- Closes the service opening in the side of a welding robot's elbow, over a motor and its wiring.
- Datum: the elbow axis; x forward, z up, heights from the machined side face. That face spans x −90 to 190, z −72 to 144.
- The opening lies within x −57 to 165, z −50 to 112.
- M4 threads at (−76, 50), (−62, −33), (0, −64), (120, −19.5), (176, 62), (125, 137), (0, 105).
- Under the cover: a motor end, 61 mm across on the axis, 23 mm high; a bracket foot with screw heads, 8 mm high, at x 102 to 122, z 10 to 125.
- Must keep out dust and take spatter and knocks from tools. No working load.
- 300 a year.

Spatter rules out thin plastic, and the curved outline with a raised middle would take several welded pieces in sheet. I cast it in A356 in sand, which suits 300 a year.

The motor end sets the height. The cover stands 31 mm high with a 3.5 mm roof, so 27.5 mm is clear inside and 4.5 mm remains over the motor. The raised part begins 10 mm inside the rim and still reaches over the bracket foot.

The rim is 5 mm thick and takes seven M4 screws outside the dome, where a driver reaches them. Beside the bare cast wall, a button head, 7.6 mm across, passes the dome by only 0.1 mm at (0, 105), and a sand casting varies by more than that. So each hole has a spot-face 9 mm across, which gives the head 0.7 mm all round. It is cut past the dome down to the rim's 5 mm, or until it cleans up where the rim is cast low; it takes at most about 0.6 mm off the drawn wall and leaves 3.2 mm. The casting has 1.5° of draft, side walls of about 3.8 mm, and a 7 mm round on the dome's edge. The rim is cast 3 mm deeper and faced flat, so that it seals on the machined face with a bead of compound. Then it is drilled, spot-faced and painted.

The part in CadQuery (millimetres):

```python
"""Elbow side cover, lying on its rim: x is forward, y is down (the brief's -z), and z is the height from the side face."""

import math
import cadquery as cq

DRAFT = 1.5
STOCK = 3
CLEAR = {3: 3.4, 4: 4.5, 5: 5.5, 6: 6.6, 8: 9, 10: 11, 16: 18}
COVER_RIM = 5
SPOT_FACE_D = 9  # clears the 7.6 head of an M4 button screw
SIDE_COVER = [(-82, 78, 26), (-82, -10, 40), (-47, -70, 48), (42, -70, 40), (66, -35, 20), (176, -16, 22), (188, 143, 22), (76, 143, 30)]
SIDE_COVER_H, SIDE_COVER_SCREWS = 31, [(-76, 50), (-62, -33), (0, -64), (120, -19.5), (176, 62), (125, 137), (0, 105)]


def bends(corners):
    """Each corner with the ways in and out, its turn (left is positive) and its radius."""
    points = [cq.Vector(x, y, 0) for x, y, _ in corners]
    for k, p in enumerate(points):
        a, b = (p - points[k - 1]).normalized(), (points[(k + 1) % len(points)] - p).normalized()
        yield p, a, b, math.atan2(a.cross(b).z, a.dot(b)), corners[k][2]


def inset(corners, by):
    """The outline that runs parallel inside this one."""
    hand = math.copysign(1, sum(bend[3] for bend in bends(corners)))
    moved = []
    for p, a, b, turn, r in bends(corners):
        q = p + cq.Vector(0, 0, hand).cross((a + b).normalized()) * (by / math.cos(turn / 2))
        moved.append((q.x, q.y, max(r - by * math.copysign(1, turn * hand), 0.3)))
    return moved


def arcs(corners):
    """Start, middle and end of each corner's arc."""
    for p, a, b, turn, r in bends(corners):
        reach = r * math.tan(abs(turn) / 2)
        middle = p + (b - a).normalized() * (r / math.cos(turn / 2) - r)
        yield [(v.x, v.y) for v in (p - a * reach, middle, p + b * reach)]


def outline(corners, z):
    rounds = list(arcs(corners))
    wire = cq.Workplane("XY", origin=(0, 0, z)).moveTo(*rounds[-1][2])
    for start, middle, end in rounds:
        wire = wire.lineTo(*start).threePointArc(middle, end)
    return wire.close().val()


def drafted(start, end, corners, edge):
    """An outline drawn from the parting with draft, its far edge rounded."""
    top = inset(corners, (end - start) * math.tan(math.radians(DRAFT)))
    solid = cq.Solid.makeLoft([outline(corners, start), outline(top, end)], True)
    return cq.Workplane(obj=solid).faces(">Z").edges().fillet(edge)


def drills(points, d, start, end):
    return cq.Workplane("XY", origin=(0, 0, start)).pushPoints(points).circle(d / 2).extrude(end - start)


SIDE_COVER_RIM, SIDE_COVER_HOLES = [(x, -z, r) for x, z, r in SIDE_COVER], [(x, -z) for x, z in SIDE_COVER_SCREWS]

body = (
    drafted(0, SIDE_COVER_H, inset(SIDE_COVER_RIM, 10), 7)
    .cut(drills(SIDE_COVER_HOLES, SPOT_FACE_D, COVER_RIM, SIDE_COVER_H))  # spot-faces: they cut the dome's wall, and end on the rim's top
    .union(drafted(-STOCK, COVER_RIM, SIDE_COVER_RIM, 1.5))
)
room = drafted(-STOCK, SIDE_COVER_H - 3.5, inset(SIDE_COVER_RIM, 13.7), 3.5)

# the rim's face is machined: the stock below it comes off
stock = cq.Workplane("XY").rect(2000, 2000).extrude(-12)

result = (
    body.cut(room)
    .cut(stock)
    .cut(drills(SIDE_COVER_HOLES, CLEAR[4], 0, COVER_RIM + 1))
)
```
